Between the top of a furnace's lifting slide and the plate that carries its reducer, two posts leave room for reducer and coupling. They also keep the reducer in line with the ball screw, whose axis is the datum.

- The two plates are 165 mm apart.
- Each plate has, 60 mm to either side, 5.5 mm holes 14 mm ahead and 10 mm behind, and a 4.02 mm hole for a dowel 2 mm ahead.
- The reducer's flange is 60 mm square. The slide is 132 mm wide.
- Cover sheets lie 31.5 mm ahead and behind, held by M4 screws 12 and 145 mm above the lower plate.
- Vacuum pulls the upper plate down at the tube, and it pivots on the frame's rail. That lifts each post with up to 510 N x 95 / 106 / 2 = 230 N.
- Make 60 a year.

Alignment and threads shape this post, since 230 N over 12 x 63 mm is only 0.3 N/mm². It is a plain block of 6061-T6, milled from flat bar to 165 mm and anodised.

The 63 mm depth brings its edges exactly to both covers, which then clear the 60 mm reducer by 1.5 mm. The 12 mm thickness leaves 3.5 mm beside each M5 thread and ends flush with the slide's side. Between the posts 108 mm stay free.

Each end has two M5 threads and, midway between them, a 3.98 mm bore, 10 mm deep. A dowel is pressed in there and slips into the plate. Screws in clearance holes alone would let the reducer shift sideways.

Two M4 threads in each edge take the covers. They stop 3.9 mm or more short of the M5 threads, so the two sets do not meet.

The model, in build123d:

```python
"""Head post, standing on z = 0. Its middle, x = 0, lies 60 mm to the side of the ball screw's axis; y = 0 is level with that axis, and -y is ahead."""

from build123d import *

RIGHT, LEFT, BACK, FRONT, UP, DOWN = (Vector(v) for v in ((1, 0, 0), (-1, 0, 0), (0, 1, 0), (0, -1, 0), (0, 0, 1), (0, 0, -1)))
CUT, SIDES = Mode.SUBTRACT, (-1, 1)
PORTAL_TOP = 1685
LIFT_X = 66
LIFT_HEAD = 1500
LIFT_PLATE_T = 20
LIFT_FRONT = -31.5
HEAD_POST_T, HEAD_POST_HOLES, GEAR_COVER_SCREWS = 12, (-14, 10), (1532, 1665)
DOWEL_SEAT = 3.98
DOWEL_ROOM = 10
PITCH = {3: 0.5, 4: 0.7, 5: 0.8, 6: 1, 8: 1.25, 12: 1.75}


def at(origin, up=UP, x=None):
    """The place at origin whose z axis points along up."""
    return Location(Plane(origin, x_dir=x, z_dir=up))


def block(xs, ys, zs, mode=Mode.ADD):
    """A box between two values on each axis."""
    with Locations(tuple(sum(span) / 2 for span in (xs, ys, zs))):
        Box(*(abs(b - a) for a, b in (xs, ys, zs)), mode=mode)


def drill(d, points, way, depth):
    with Locations(*[at(p, way) for p in points]):
        Cylinder(d / 2, depth, align=(Align.CENTER, Align.CENTER, Align.MIN), mode=CUT)


def tap(d, points, way, depth):
    """Blind threads; the core hole runs three pitches further."""
    drill(d, points, way, depth)
    drill(d - PITCH[d], points, way, depth + 3 * PITCH[d])


LIFT_TOP = LIFT_HEAD + LIFT_PLATE_T
HEAD_POST_X = LIFT_X - HEAD_POST_T / 2
HEAD_DOWELS = [(s * HEAD_POST_X, sum(HEAD_POST_HOLES) / 2) for s in SIDES]  # keep the reducer on the screw's axis

high = PORTAL_TOP - LIFT_TOP
with BuildPart() as post:
    block((-HEAD_POST_T / 2, HEAD_POST_T / 2), (LIFT_FRONT, -LIFT_FRONT), (0, high))
    tap(5, [(0, y, 0) for y in HEAD_POST_HOLES], UP, 13)
    tap(5, [(0, y, high) for y in HEAD_POST_HOLES], DOWN, 13)
    for z, way in ((0, UP), (high, DOWN)):
        drill(DOWEL_SEAT, [(0, HEAD_DOWELS[0][1], z)], way, DOWEL_ROOM)
    for s in SIDES:
        tap(4, [(0, s * LIFT_FRONT, z - LIFT_TOP) for z in GEAR_COVER_SCREWS], BACK * s, 9)

result = post.part
```
